Over each drive wheel's swing arm, a robot has a fixed plate that holds the suspension spring down. Four posts carry this plate above the robot's floor. Design the post.

- Floor: 6 mm steel with a 9 mm hole under each post.
- Upper plate: 8 mm aluminium, countersunk for M8, its underside 170 mm above the floor's top.
- At assembly the free spring holds the plate up to 26 mm too high. The fitter has to draw it down with ordinary tools and no press.
- In service the spring pushes the plate up with 1.6 kN at most. A hard bump adds a blow estimated at 3 kN.
- Room round the post's axis: 28 mm across.
- Quantity: eight a robot, 2,400 a year.

The posts are pulled, not pressed, because the spring pushes the plate away from the floor. Even if one post took the whole 4.6 kN, its M8 screw would see 4,600/36.6 = 126 MPa, which an ordinary 8.8 screw bears easily.

The post is 20 mm drawn 6061 bar, faced to 170 mm and tapped M8 at both ends. Bar of stock diameter needs no turning along its length, which counts at 2,400 a year. It leaves 4 mm all round within the room given.

The thread's depth comes from assembly. A 35 mm countersunk screw reaches 27 mm below the 8 mm plate, so it just bites while the plate still stands 26 mm high, and then draws it down. That needs 27 mm of thread, and I make it 30 mm. Both ends are alike, so the post can't be fitted upside down.

The model, in CadQuery:

```python
"""Pillar."""

import cadquery as cq

PITCH = {3: 0.5, 4: 0.7, 5: 0.8, 6: 1, 8: 1.25, 10: 1.5}
LEAD_IN = 0.5
BASE_Z, BASE_T = 24, 6
BASE_TOP = BASE_Z + BASE_T
POST_D = 20
POST_TOP = 200
POST_THREAD = (8, 30)


def tapped(body, face, d, depth):
    """A blind thread, with its core hole three pitches and 1 mm deeper."""
    return (
        body.faces(face).workplane(origin=(0, 0, 0))
        .hole(d, depth)
        .faces(face).workplane(origin=(0, 0, 0))
        .hole(d - PITCH[d], depth + 3 * PITCH[d] + 1)
    )


part = (
    cq.Workplane("XY")
    .circle(POST_D / 2)
    .extrude(POST_TOP - BASE_TOP)
    .edges("%CIRCLE")
    .chamfer(LEAD_IN)
)
for face in ("<Z", ">Z"):
    part = tapped(part, face, *POST_THREAD)

result = part
```
